Under each rear motor pod of a 250 g quadcopter we need a leg that also closes the pod and houses a light. Datum: the motor's axis and the arm's lower face, heights toward the ground.

The pod is 20.6 mm across. From 4 mm inboard of the axis outward, its wall stops 4 mm short of the face, and the leg makes up the missing part. Two bosses for 1.7 mm screws stand 4.5 mm either side of the axis, across the arm, their ends 1 mm short of the face. The arm's cover, 1.1 mm thick, has a hexagonal hole 3.2 mm across flats, 6.2 mm inboard, and must be kept from sliding. A lamp strip 4 x 0.8 mm stands 7.4 mm outboard and reaches height 9.

A smoked tip 4 mm high touches the ground at 28.9. Its plug is 8.8 x 1.9 mm and 2.5 mm deep, a D in section: the flat lies 6.8 mm outboard, and the outer side is an arc of 8.7 mm radius about the motor's axis. A landing may put 6 N on one foot. Two per craft, 200,000 a year.

The piece is lid, leg and lamp housing in one, moulded in ABS with a straight pull.

The leg rises from the outboard edge of a 1.5 mm cap to 24.9 mm, where the tip takes over. It stands above the pod's wall, and a skirt about 1 mm thick runs down 4 mm to meet that wall. The 6 N of a landing therefore goes straight into the pod instead of bending the cap.

Inside, a tapered hollow opens at both ends. It clears the lamp strip, lets its light up to the tip and receives the tip's plug, with walls of 1 mm at the top, and 1.9 mm at its two sides.

Two pads under the cap meet the pod's bosses. The screw heads sink into 3.8 mm wells with 1.1 mm of plastic beneath them, and two screws make a broken leg easy to change. A hexagonal peg, 3 mm across flats and 1.1 mm long, locks the arm's cover.

The model, in CadQuery:

```python
"""Rear leg."""

import math
import cadquery as cq

SIDES = (1, -1)
WALL = 1
DRAFT, LEAN = math.tan(math.radians(0.7)), math.tan(math.radians(3))  # of walls, and of faces where the mould's halves shut on each other
BOSS_D = 3.6
CLEAR_D = 1.9
WELL_D = 3.8

ARM_COVER_T = 1.1
REAR = dict(face=32.1)
POD_R = 10.3
SKIRT_H = 4
SKIRT_U = -4
LEG_SCREW_V, KEY_U, KEY_AF = 4.5, -6.2, 3
Z_FEET, CAP_T, TIP_H, LEG_SEAT = 61, 1.5, 4, 0.1
LEG_TOP = (5.7, 9.8, 6.5)  # the flat's place, the outer radius and half the width
LEG_HOLLOW = (3.7, 9.2, 7.6), (6.7, 8.8, 4.6)  # at its foot and at its top


def posts(places, z0, z1, d, draft=DRAFT):
    """Bosses or holes from z0 to z1, d across at z1 and wider by the draft at z0."""
    height, way = abs(z1 - z0), math.copysign(1, z1 - z0)
    cone = cq.Solid.makeCone(d / 2 + draft * height, d / 2, height, cq.Vector(0, 0, z0), cq.Vector(0, 0, way))
    return cq.Workplane("XY").pushPoints(places).eachpoint(lambda loc: cone.moved(loc), True)


AXIS = [(0, 0)]


def leg_section(flat, radius, half, z):
    """The D of a leg: a flat toward the arm, an arc outside."""
    side = math.sqrt(radius ** 2 - half ** 2)
    return (
        cq.Workplane("XY", origin=(0, 0, z))
        .moveTo(flat, half)
        .lineTo(flat, -half)
        .lineTo(side, -half)
        .threePointArc((radius, 0), (side, half))
        .close()
        .val()
    )


top, (flat, radius, half) = Z_FEET - TIP_H - REAR["face"], LEG_TOP
screws = [(0, side * LEG_SCREW_V) for side in SIDES]

leg = posts(AXIS, -SKIRT_H, top, 2 * radius, draft=(POD_R - radius) / (top + SKIRT_H))

arm_side = (
    cq.Workplane("XZ", origin=(0, 12, 0))
    .polyline([(-12, CAP_T), (2.7, CAP_T), (flat, top), (flat, top + 1), (-12, top + 1)])
    .close()
    .extrude(24)
    .edges(cq.selectors.NearestToPointSelector((2.7, 0, CAP_T)))
    .fillet(3.5)
)
leg = leg.cut(arm_side)
leg = (
    leg.edges()
    .filter(lambda e: e.geomType() == "CIRCLE" and abs(e.Center().z - CAP_T) < 0.01)
    .fillet(0.6)
)

for side in SIDES:
    leg = leg.cut(
        cq.Workplane("YZ", origin=(-12, 0, 0))
        .polyline([(side * 12, CAP_T), (side * POD_R, CAP_T), (side * half, top), (side * 12, top)])
        .close()
        .extrude(24)
    )

# where the skirt leaves room for the arm
skirt_gap = (
    cq.Workplane("XZ", origin=(0, 40, 0))
    .polyline([(-40, -SKIRT_H), (SKIRT_U + 0.15 + LEAN * SKIRT_H, -SKIRT_H), (SKIRT_U + 0.15, 0), (-40, 0)])
    .close()
    .extrude(80)
)
leg = leg.cut(skirt_gap)
leg = leg.cut(posts(AXIS, -SKIRT_H, 0, 2 * (POD_R - WALL - 0.05)))

hollow = cq.Solid.makeLoft([leg_section(*LEG_HOLLOW[0], 0), leg_section(*LEG_HOLLOW[1], top)], True)
leg = leg.cut(cq.Workplane(obj=hollow))

leg = leg.union(posts(screws, 0, -WALL, BOSS_D + 1))
leg = leg.cut(posts(screws, top, LEG_SEAT, WELL_D))
leg = leg.cut(
    cq.Workplane("XY", origin=(0, 0, -WALL))
    .pushPoints(screws)
    .circle(CLEAR_D / 2)
    .extrude(LEG_SEAT + WALL)
)

key = (
    cq.Workplane("XY", origin=(KEY_U, 0, 0))
    .polygon(6, 2 * KEY_AF / math.sqrt(3))
    .workplane(offset=-ARM_COVER_T)
    .polygon(6, 2 * (KEY_AF - 2 * 0.05 * ARM_COVER_T) / math.sqrt(3))
    .loft(ruled=True)
)
leg = leg.union(key)

result = leg
```
